A gas cylinder that balances a robot's arm pulls on this pin, through a spherical bearing of 40 mm bore and 40 mm width standing midway between two cast ears. Measured from the outer face of the first ear, its Ø40 bore runs through 22 mm, the bearing's middle is at 45 mm, and the second ear's bore goes from 68 to 82 mm, where a 14 mm floor that may be drilled closes it. The pull reaches 35 kN and swings a little with the arm, in dust and coolant; the pin must neither turn nor work out, has to come out for a change of cylinder, and 150 a year are needed.

The pin goes in from the open ear and stops against the floor of the other, so it can be a plain cylinder, 82 mm long and flush with the first ear. It needs no head.

It is 39.95 mm across, which slides through both ears and the bearing by hand. Three M6 threads in its inner end take screws through the floor. They hold it in place, and because they sit 10 mm off centre they also stop it turning.

The bearing's ring may shift on the pin, so 42CrMo4 is turned, induction-hardened there, ground, and blackened against rust.

With the ears' centres 64 mm apart and the pull 30 mm from the inner one, that ear takes 35 × 34/64 = 18.6 kN. Bending is at most 18,600 × 30/6280 = 89 MPa, low for this steel. The threads are 11 mm deep and stay within the supported end.

The part in CadQuery (millimetres):

```python
"""Ear pin. z = 0 is its threaded inner end, on the second ear's floor; the outer face of the first ear lies at z = -82."""

import cadquery as cq

PLAY = 0.05  # pilots and slip fits, off the shaft
LEAD = 1  # lead-in chamfers

EAR_PIN_D, EAR_PIN_LENGTH = 40, 82

# M6 threads
THREAD_D, THREAD_DEPTH = 6, 11
TAP_DRILL, DRILL_DEPTH = 5, 14
DRILL_TIP = 0.6 * TAP_DRILL / 2
BOLT_COUNT, BOLT_RADIUS, BOLT_START = 3, 10, 90

pin = (
    cq.Workplane("XY")
    .circle((EAR_PIN_D - PLAY) / 2)
    .extrude(-EAR_PIN_LENGTH)
    .faces("<Z or >Z")
    .edges()
    .chamfer(LEAD)
)

# A tapped hole: profile (radius, z) turned about z
hole = (
    cq.Workplane("XZ")
    .polyline([
        (0, 0),
        (THREAD_D / 2, 0),
        (THREAD_D / 2, -THREAD_DEPTH),
        (TAP_DRILL / 2, -THREAD_DEPTH),
        (TAP_DRILL / 2, -DRILL_DEPTH),
        (0, -DRILL_DEPTH - DRILL_TIP),
    ])
    .close()
    .revolve(360, (0, 0), (0, 1))
)

holes = (
    cq.Workplane("XY")
    .polarArray(BOLT_RADIUS, BOLT_START, 360, BOLT_COUNT)
    .eachpoint(lambda loc: hole.val().moved(loc))
)

result = pin.cut(holes)
```
